- Vertical pivot that carries the arm and load of a hand-guided manipulator. Turns by hand through 300 degrees.
- Datum: the lower face, where the arm's flange seats, with four M12 screws on an 84 mm square and two 8 mm dowels 96 mm apart, centred on the axis.
- Housing: its lower face is at 24 mm. It holds a shaft seal 50 x 72 x 8 mm, then two taper bearings of 40 mm bore and 19 mm width. The bearings start at 33 mm and have 24 mm between them.
- An M40 x 1.5 locknut, 11 mm high, sets the bearings.
- A parking brake pushes a lining toward the axis, 10 mm up. At rest it is 75 mm from the axis and should move about 3 mm.
- A stop dog stands on top of the lower part, held by two M8 screws 32 mm apart, 60 mm from the axis.
- Tilting moment: 450 N m at rest, 880 N m in a hard stop. 60 a year.

At the lower bearing, 880 N m on a 40 mm shaft gives 140 MPa. C45 takes that, and it also gives a sound surface for the seal and the brake lining. Just there the bearing seat meets the 50 mm shoulder. A sharp corner could treble the stress to 420 MPa, past C45's yield, and start a crack under the hanging load. The corner therefore has a radius of 0.8 mm, which still clears the bearing's own 1 mm corner. It holds the peak to about 2.7 times the plain stress: 193 MPa at rest, which C45 bears for good, and 378 MPa in a hard stop, where at most the corner's skin yields.

One turned piece does three jobs. Its 144 mm flange leaves the brake 3 mm of movement, has room for the arm's screws and carries the stop dog. At 20 mm thick it gives the M12 screws enough thread.

Above the flange, a 50 mm land runs in the seal and ends in the shoulder for the first bearing at 33 mm. The bearing seat is ground 0.02 mm over 40 mm for a light press. A relief 3 mm long lets the thread run out below the nut, and 14 mm of thread takes the 11 mm nut.

The spindle is turned in two chuckings, then drilled in a jig. The dowel holes are reamed 0.03 mm under size, so the pins stay in the spindle when the arm comes off.

CAD program (CadQuery, mm):

```python
"""Spindle. Its flange is the brake drum and the tool flange's seat."""

import cadquery as cq

LEAD_IN = 0.5
PIN_PRESS = 0.03
CONE_PRESS = 0.02
WAIST_L = 24
TAPER_BEARING = (40, 68, 19)
SEAL = (50, 72, 8)
DISC_D, DISC_T, DISC_GAP = 144, 20, 4
SPINDLE_THREAD = 14
DOG_SCREWS = (60, 32)
TOOL_SCREWS = 84
DOWEL = 8
DOWEL_PITCH = 96

RELIEF_L, RELIEF_DEEP = 3, 1.2  # run-out of the locknut threads
SPINDLE_SHOULDER = DISC_T + DISC_GAP + SEAL[2] + 1
SPINDLE_FILLET = 0.8  # at the shoulder, under the lower bearing's 1 mm corner
SPINDLE_SEAT = 2 * TAPER_BEARING[2] + WAIST_L
DOG_HOLES = [(x, -DOG_SCREWS[0]) for x in (-DOG_SCREWS[1] / 2, DOG_SCREWS[1] / 2)]

d = TAPER_BEARING[0]

# flange and seal seat
spindle = (
    cq.Workplane("XY")
    .circle(DISC_D / 2)
    .extrude(DISC_T)
    .faces("|Z")
    .edges()
    .chamfer(LEAD_IN)
    .faces(">Z")
    .workplane()
    .circle(SEAL[0] / 2)
    .extrude(SPINDLE_SHOULDER - DISC_T)
    .faces(">Z")
    .edges()
    .chamfer(LEAD_IN)
)

# bearing seat, relief and thread
spindle = (
    spindle.faces(">Z")
    .workplane()
    .circle((d + CONE_PRESS) / 2)
    .extrude(SPINDLE_SEAT - RELIEF_L)
    .edges("%CIRCLE")
    .filter(lambda e: abs(e.Center().z - SPINDLE_SHOULDER) < 0.01 and abs(2 * e.radius() - d) < 0.2)
    .fillet(SPINDLE_FILLET)
    .faces(">Z")
    .workplane()
    .circle(d / 2 - RELIEF_DEEP)
    .extrude(RELIEF_L)
    .faces(">Z")
    .workplane()
    .circle(d / 2)
    .extrude(SPINDLE_THREAD)
    .faces(">Z")
    .edges()
    .chamfer(1)
)

# holes through the flange
spindle = (
    spindle.copyWorkplane(cq.Workplane("XY", origin=(0, 0, DISC_T)))
    .rarray(TOOL_SCREWS, TOOL_SCREWS, 2, 2)
    .hole(12)
    .pushPoints([(-DOWEL_PITCH / 2, 0), (DOWEL_PITCH / 2, 0)])
    .hole(DOWEL - PIN_PRESS)
    .pushPoints(DOG_HOLES)
    .hole(8)
)

result = spindle
```
